Along a conveyor's hopper, the side wall leans away from the rail that keeps the chain down, so that rail has nothing to be fixed to. Design a bracket that joins the two and also backs the hopper's slope above. There are six per machine, 400 apart: 1200 a year.

Take the rail's lower outer edge as zero, in mm, u outward and v up. The rail is 4 thick and extends inward.

- Wall: its inner face is flat from u = 1.4, v = -7 up to v = 103, leaning out at 33.3° from upright.
- Slope: the underside of a 2 mm sheet, through u = 0, v = 77, rising outward at 51°.
- Chain: link plates reach u = -10.5 and v = -3.5, pins u = -8 and v = -9.5.

Rollers knock the rail from below now and then, and chips drop on the slope. Emulsion wets it all.

The bracket is a flat gusset of S235, 5 thick, laser-cut, welded in and painted. Standing across the trough, it takes the rollers' knocks in its own plane, where a plate is stiff.

Its outer edge follows the wall from v = -7 to 96. That keeps it on the flat of the leaning part; further up or down it would ride on a bend and stand off.

At the bottom a toe, 7 x 7, reaches under the rail. The rail lies on it at the right height while it is being welded, and its edge butts against the rib. The toe ends 3.5 short of the link plates and 2.5 above the pins, so a lifted chain still passes.

The inner edge rises straight from the rail's edge to the slope. From there the rib follows the sheet's underside for 24, which gives the 2 mm slope a backing every 400.

The part in FreeCAD (millimetres):

```python
"""Hopper rib. Stands on the flared wall; the near top rail lies in its notch, and the hopper's slope on its back.
Drawn in its place in the machine, x outward and z up: the brief's zero, the rail's lower outer edge, is at x = 209, z = 284."""

import math
import FreeCAD as App
import Part
from FreeCAD import Vector

SHEET = 3
HALF = 212  # half of the width outside
INSIDE = HALF - SHEET
BASE_Z = 140  # underside of the trough
OVER_BARS_Z = 297  # lower edge of all that spans the return run, 4.5 above a bar whose rollers press on the top rails
TOP_RAIL = (144, 4)
HOPPER_NEAR = 287
HOPPER_T = 2
SHIELD_Z = (OVER_BARS_Z, 366)
FLARE_Z = (274, 388)
LEDGE_Z, LEDGE_X = 409, 246
LIP_X, LIP_Z = 168, (SHIELD_Z[0], 313)  # the near slope ends in a lip that shields its chain and clears the bars
RIB_T = 5
RIB_SEAT = 7
RIB_TOP = 380

FLARE = math.atan2(HOPPER_NEAR - HALF, FLARE_Z[1] - FLARE_Z[0])
NEAR_SLOPE = [(LIP_X + HOPPER_T, LIP_Z[1]), (LEDGE_X, LEDGE_Z - HOPPER_T)]  # underside of the near hopper side
NEAR_RISE = math.atan2(NEAR_SLOPE[1][1] - NEAR_SLOPE[0][1], NEAR_SLOPE[1][0] - NEAR_SLOPE[0][0])

seat, (x, z), rise = BASE_Z + TOP_RAIL[0], NEAR_SLOPE[0], math.tan(NEAR_RISE)
notch = [(INSIDE, seat), (INSIDE - RIB_SEAT, seat), (INSIDE - RIB_SEAT, seat - RIB_SEAT)]
on_wall = [(HALF - SHEET / math.cos(FLARE) + (height - FLARE_Z[0]) * math.tan(FLARE), height) for height in (seat - RIB_SEAT, RIB_TOP)]
points = [*notch, *on_wall, (x + (RIB_TOP - z) / rise, RIB_TOP), (INSIDE, z + (INSIDE - x) * rise)]
outline = Part.makePolygon([Vector(u, 0, v) for u, v in points + points[:1]])
rib = Part.Face(outline).extrude(Vector(0, RIB_T, 0))

result = rib
Part.show(result)
```
